- Carries a loudspeaker's motor and cone on a baffle, and lets the cone's rear wave out sideways. 5,000 a year.
- Datum: front face of the motor's top plate, z = 0, forward positive.
- Top plate: 91 mm across, 23 mm bore, four M3 threads on a 38 mm circle.
- Spider: lip 63 mm across and 3 mm wide, underside at z = 7.5. It moves 2 mm backwards.
- Surround: lip 99 mm across, underside at z = 26.75, free inside 88.6 mm. A 2 mm ring lies on the 0.25 mm lip.
- Terminal board: underside at z = 5, two M3 screws 36 mm apart, on a line 33.6 mm from the axis.
- Baffle: 102 mm opening, four M4 screws on 115 mm, 1 mm foam gasket squeezed by 30%. At most 140 mm across and 8 mm proud.
- Load: 1.0 kg motor, centred at z = -13, under a 30 g shock.
- Heated rooms; the front is visible.

The frame needs several true seats at different heights, open sides and a good front face. Die-cast aluminium A380 gives all of that in one piece, with turning only on foot and land.

- Four legs stand in line with the baffle screws. Sideways, 150 N on each of two 11.5 × 2.2 mm legs gives 34 MPa; axial shock is to be tested.
- The foot is 86.4 mm across and the opening above it 90.4 mm, so two die halves meet in the windows and no slides are needed. The legs' flanks have 1.5 degrees of draft.
- The 2.5 mm floor takes countersunk heads flush, which keeps 5 mm free behind the spider.
- The flange is 128 mm across, just outside the 9.4 mm counterbores. Each screw clamps 2.2 mm of solid metal on a pad.
- Pads and rim stand 0.7 mm behind the gasket's seat, so they set its squeeze.
- A 101 mm spigot with a lead-in finds the opening.

CAD program (CadQuery, mm):

```python
"""Frame."""

import cadquery as cq
from math import radians, tan

SCREWS = 4
SCREW_CIRCLE = 38
SCREW_D = 3
SCREW_HOLE = 3.4
COUNTERSINK_D = 2.24 * SCREW_D  # ISO 10642 heads centre the frame and lie flush under the spider
FLANGE_D, FLANGE_Z, RIM_H, RIM_LEAN = 128, 22.5, 2.6, 0.8
LAND_D, RECESS_D, LAND_Z, LAND_H = 102, 99.6, 29, 0.5  # raised land, turned bright after painting
MOUNTS, MOUNT_CIRCLE, MOUNT_HOLE = 4, 115, 5  # for M4 screws on PCD 115
COUNTERBORE_D, COUNTERBORE_Z = 9.4, 24.7
SPIGOT_D, SPIGOT_H, SPIGOT_LEAD = 101, 3, 1.2  # enters the 102 baffle opening
PAD_D, PAD_CIRCLE = 14, 122  # solid metal from each screw's head down to the baffle
LEDGE_D = 90.4  # inner edge of the surround's seat
FOOT_D, WALL, DRAFT, CAST_R = 86.4, 2.5, 3, 0.8
FOOT_BORE = 27
LEG_W, LEG_FOOT_D = 11.5, 90.6
WINDOW_R = 2
SEAT_D, SEAT_W, SEAT_Z, SEAT_ROOT = 63, 3, 7.5, 1.2  # spider's seat
RIB_W, RIB_H = 2, 4  # ties each leg to the spider's seat
BOSS_D, BOSS_Z, BOSS_THREAD = 7, 5, 3  # two for the terminal board
CLOTH = 0.25
RING_T = 2
GASKET_SEAT_D, GASKET_SEAT = 125.6, 0.7  # pads and rim meet the baffle at 30% squeeze
TERMINAL_ANGLE = 225
BOARD_AT = 38
BOSS_IN, BOSS_PITCH = 4.4, 36
LEDGE_Z = LAND_Z - RING_T - CLOTH
GASKET_Z = FLANGE_Z + GASKET_SEAT
TERMINAL = cq.Location((0, 0, 0), (0, 0, 1), TERMINAL_ANGLE)
BOARD_SCREWS = [(-BOSS_IN, side * BOSS_PITCH / 2) for side in (-1, 1)]
BOSSES = [(TERMINAL * cq.Location((BOARD_AT + x, y, 0))).toTuple()[0] for x, y in BOARD_SCREWS]


def lean(height):
    return height * tan(radians(DRAFT))


def profile(points, *rounds):
    """Closed outline, with a radius on each (corner, radius) of rounds."""
    sketch = cq.Sketch().polygon([*points, points[0]])
    for corner, radius in rounds:
        nearest = cq.selectors.NearestToPointSelector((*corner, 0))
        sketch = sketch.reset().vertices(nearest).fillet(radius)
    return sketch.reset()


def turned(*sketches):
    return cq.Workplane("XZ").placeSketch(*sketches).revolve(360, (0, 0, 0), (0, 1, 0))


def rooted(width, height, draft, radius):
    """Section of a cast rib: drafted flanks that run into the wall with a radius."""
    root = width / 2 + height * tan(radians(draft))
    wide = root + 1.5 * radius
    return profile(
        [(-wide, -WALL / 2), (wide, -WALL / 2), (wide, 0), (root, 0),
         (width / 2, height), (-width / 2, height), (-root, 0), (-wide, 0)],
        ((root, 0), radius), ((-root, 0), radius),
    )


def frame_casting(stock=0):
    """The frame as it leaves the die, with stock on its foot and its land."""
    flange, land, recess, ledge, spigot, foot, seat = (d / 2 for d in (FLANGE_D, LAND_D, RECESS_D, LEDGE_D, SPIGOT_D, FOOT_D, SEAT_D))
    under, low, rise = LEDGE_Z - WALL, FLANGE_Z - SPIGOT_H, lean(SEAT_Z - WALL)
    shoulder = (spigot - SPIGOT_LEAD, low)

    # legs
    bar = (
        cq.Workplane(cq.Plane(origin=(0, 0, under), xDir=(-1, 0, 0), normal=(0, -1, 0)))
        .placeSketch(rooted(LEG_W - lean(stock), under + stock, DRAFT / 2, WINDOW_R))
        .extrude(flange, both=True)
    )
    legs = turned(profile(
        [(foot - WALL, -stock), (LEG_FOOT_D / 2 - lean(stock), -stock), (LEG_FOOT_D / 2 + lean(WALL), WALL), shoulder,
         (spigot - SPIGOT_LEAD, under), (ledge, under), (foot, WALL), (foot - WALL, WALL)],
        ((foot, WALL), CAST_R),
    )).intersect(bar.union(bar.rotate((0, 0, 0), (0, 0, 1), 90)))

    rib = (
        cq.Workplane("YZ", origin=(seat - WALL / 2, 0, WALL))
        .placeSketch(rooted(RIB_W, RIB_H, DRAFT + 1, CAST_R))
        .extrude(foot - seat + WALL)
    )

    hole, floor, depth = MOUNT_HOLE / 2, COUNTERBORE_D / 2, LAND_Z - COUNTERBORE_Z
    counterbore = turned(profile(
        [(0, FLANGE_Z), (hole - lean(COUNTERBORE_Z - FLANGE_Z), FLANGE_Z), (hole, COUNTERBORE_Z), (floor, COUNTERBORE_Z),
         (floor + lean(depth), LAND_Z), (0, LAND_Z)],
        ((hole, COUNTERBORE_Z), CAST_R / 2), ((floor, COUNTERBORE_Z), CAST_R / 2),
    ))

    # flange and foot
    rim, heel = (flange - RIM_LEAN, FLANGE_Z + RIM_H), (spigot, GASKET_Z)
    nook = (spigot - WALL - lean(under - low), under)
    flange_section = profile(
        [(flange, FLANGE_Z), rim, (land + LAND_H / 2, LAND_Z - LAND_H), (land - stock / 2, LAND_Z + stock),
         (recess + lean(LAND_Z + stock - LEDGE_Z), LAND_Z + stock), (recess, LEDGE_Z), (ledge + lean(WALL), LEDGE_Z), (ledge, under),
         nook, (spigot - WALL, low), shoulder, (spigot - lean(SPIGOT_H - SPIGOT_LEAD), low + SPIGOT_LEAD), heel,
         (GASKET_SEAT_D / 2, GASKET_Z), (GASKET_SEAT_D / 2 + lean(GASKET_SEAT), FLANGE_Z)],
        (nook, CAST_R), (heel, CAST_R), (rim, CAST_R / 2),
    )
    roots = (seat + rise, WALL), (seat - SEAT_W - rise, WALL)
    foot_section = profile(
        [(FOOT_BORE / 2 - lean(stock), -stock), (foot - lean(WALL + stock), -stock), (foot, WALL), roots[0], (seat, SEAT_Z),
         (seat - SEAT_W, SEAT_Z), roots[1], (FOOT_BORE / 2 + lean(WALL), WALL)],
        (roots[0], SEAT_ROOT), (roots[1], SEAT_ROOT),
    )

    pads = (
        cq.Workplane("XY", origin=(0, 0, FLANGE_Z))
        .polarArray(PAD_CIRCLE / 2, 0, 360, MOUNTS)
        .circle(PAD_D / 2)
        .extrude(GASKET_SEAT)
        .intersect(cq.Workplane("XY", origin=(0, 0, FLANGE_Z)).circle(flange - RIM_LEAN).extrude(GASKET_SEAT))
    )

    frame = turned(flange_section, foot_section).union(pads).union(legs)
    for i in range(MOUNTS):
        frame = frame.union(rib.rotate((0, 0, 0), (0, 0, 1), i * 360 / MOUNTS))

    # terminal board's bosses, with a radius at the root
    boss_r = BOSS_D / 2
    boss = turned(profile(
        [(0, WALL / 2), (boss_r + 1.5 * CAST_R, WALL / 2), (boss_r + 1.5 * CAST_R, WALL), (boss_r, WALL),
         (boss_r - lean(BOSS_Z - WALL), BOSS_Z), (0, BOSS_Z)],
        ((boss_r, WALL), CAST_R),
    ))
    bosses = cq.Workplane("XY").pushPoints(BOSSES).eachpoint(lambda loc: boss.val().moved(loc))
    counterbores = (
        cq.Workplane("XY")
        .polarArray(MOUNT_CIRCLE / 2, 0, 360, MOUNTS)
        .eachpoint(lambda loc: counterbore.val().moved(loc))
    )
    return frame.union(bosses).cut(counterbores)


casting = frame_casting()
result = (
    casting
    .copyWorkplane(cq.Workplane("XY", origin=(0, 0, WALL)))
    .polarArray(SCREW_CIRCLE / 2, 0, 360, SCREWS)
    .cskHole(SCREW_HOLE, COUNTERSINK_D, 90)
    .copyWorkplane(cq.Workplane("XY", origin=(0, 0, BOSS_Z)))
    .pushPoints(BOSSES)
    .hole(BOSS_THREAD)
)
```
